A plunger pump oils the headstock of a lathe, driven from the belt pulley's shaft. Design the cam that works it. The cam also has to fill the space between two neighbours on the shaft, because one bolt clamps the whole row endwise.

Measure along the shaft from the plunger's axis.

- A spacer, 45 mm across, ends at -52 mm. A bearing's inner ring, 35 mm in bore, begins at +61 mm.
- The shaft is 34.95 mm in diameter. At +17 mm it has a drilled seat, 8.5 mm wide and 2 mm deep.
- The spring-loaded plunger is 16 mm in diameter. Its end stands 28 mm from the shaft's axis at mid-stroke.
- The pump's body begins 40 mm from that axis.

Each turn should deliver 0.6 cm³. The shaft runs at 283 to 1,825 rpm, in oil mist. 120 a year.

A 16 mm plunger has an area of 201 mm², so 0.6 cm³ needs a stroke of 3 mm. A round eccentric, 56 mm across and set 1.5 mm off centre, gives that and puts the plunger's end at 28 mm in mid-stroke. Its highest point, 29.5 mm out, clears the pump's body by 10.5 mm.

The eccentric is one piece with a 45 mm sleeve, 113 mm long, which passes the bolt's clamping force from spacer to bearing. The 35.05 mm bore slides over the shaft.

At top speed the plunger rubs at π x 0.056 x 1,825/60 = 5.4 m/s. The cam is therefore turned and milled from 16MnCr5, case-hardened and ground.

An M8 set screw stands in the shaft's seat, so the cam cannot slip round. Its hole pierces the eccentric, which is why that is 34 mm wide and reaches further toward the bearing: the plunger's track ends 5 mm before the hole.

CAD program (OpenSCAD, mm):

```openscad
// Oil cam.

$fn = 96;

WIDTH_6207 = 17;
WIDTH_22207 = 23;
RUN = 0.05;

ROLLER_X = -46;  // a spherical roller bearing reaches into each pulley, and takes the belts' pull of 8 kN
PULLEY_HUB = 75;
ROLLER_END = ROLLER_X + WIDTH_22207;
PULLEY_X = -135;
PULLEY_WIDTH = 101;
PULLEY_SPACER = ROLLER_X - PULLEY_X - PULLEY_HUB;
BEARING_SPACER = PULLEY_WIDTH - 2 * WIDTH_6207;
HEAD_START = 188;
CAM_D = 56;
CAM_LIFT = 1.5;
HEAD_PUMP_X = 110;
OIL_CAM_SPAN = [-10, 24];

SLEEVE_D = 45;
SLEEVE_SPAN = [
    ROLLER_END + BEARING_SPACER + PULLEY_SPACER - HEAD_PUMP_X,
    HEAD_START - WIDTH_6207 - HEAD_PUMP_X
];

// A round piece along Z; both ends are chamfered.
module chamfered_rod(d, a, b, edge = 0.5) {
    r = d / 2;
    rotate_extrude()
        polygon([
            [0, a], [r - edge, a], [r, a + edge],
            [r, b - edge], [r - edge, b], [0, b]
        ]);
}

// A hole that points outward from the Z axis.
module cross_hole(d, r0, r1, z, angle = 0) {
    rotate([0, 0, angle])
        translate([r0, 0, z])
            rotate([0, 90, 0])
                cylinder(d = d, h = r1 - r0);
}

// the pulley's bolt clamps both bearings, the spacers and this sleeve against the splines
difference() {
    union() {
        chamfered_rod(SLEEVE_D, SLEEVE_SPAN[0], SLEEVE_SPAN[1]);
        translate([CAM_LIFT, 0, OIL_CAM_SPAN[0]])
            cylinder(d = CAM_D, h = OIL_CAM_SPAN[1] - OIL_CAM_SPAN[0]);
    }
    translate([0, 0, -70])
        cylinder(d = 35 + RUN, h = 140);
    cross_hole(8, 0, 32, 17);
}
```
